A demolition robot stands on four folding legs. Each leg has two 5 mm side plates, joined on top only from x 295 outward; we need the piece that joins them below.

Datum: hinge axis, x along the leg to the cylinder's pin at x 504, z up; mm. The sides' inner faces lie 61 - 0.04x from the middle. Their lower edges run from z -48 at x 75 to z -42 at x 465. The cylinder lies between the sides. With the leg folded, its barrel comes down to z -32 near x 458. Its rod eye, radius 25, turns on the pin. The bracket's ears, radius about 41 at the hinge, turn round it and reach on to the cylinder's anchor; with the leg folded, their lower edge stands at z -19 at x 75 and rises outward. The foot carries up to 8 kN and gets dragged sideways. Welded in; wet and dirty. 600 a year.

Up to x 295 the two sides are an open channel, and a sideways drag on the foot would rack them. A floor welded along both edges stops that, and further out it closes the box.

Height is the tight dimension. The barrel comes down to z -32 and the sides end at -42 to -48. A 4 mm plate from z -38 to -34 leaves about 2 mm under the barrel, and a ledge of at least 4 mm below it for a fillet weld that doesn't stick out.

The plate runs from x 75, which leaves 14 mm to the bracket's ears with the leg folded, to x 465, which is 14 mm short of the rod eye. It tapers with the leg from 116 to 85 mm wide, with 0.05 mm of play a side, so it centres itself between the plates. Nothing sets its height, and the barrel leaves only 2 mm, so a jig must hold it at z -38 and x 75 for tacking. Flat S355, laser-cut, no bends.

The model, in CadQuery:

```python
"""Leg floor. Drawn with its underside at z 0; in the leg that side lies at z -38."""

import cadquery as cq

LEG_T = 5
LEG_HALF = 66
LEG_TAPER = 0.04


def leg_half(x):
    return LEG_HALF - LEG_TAPER * x


LEG_FLOOR = (75, 465)  # from, to


def make_leg_floor():
    start, end = LEG_FLOOR
    half_start, half_end = (leg_half(x) - LEG_T - 0.05 for x in LEG_FLOOR)
    return (
        cq.Workplane("XY")
        .polyline([(start, -half_start), (end, -half_end), (end, half_end), (start, half_start)])
        .close()
        .extrude(4)
    )


result = make_leg_floor()
```
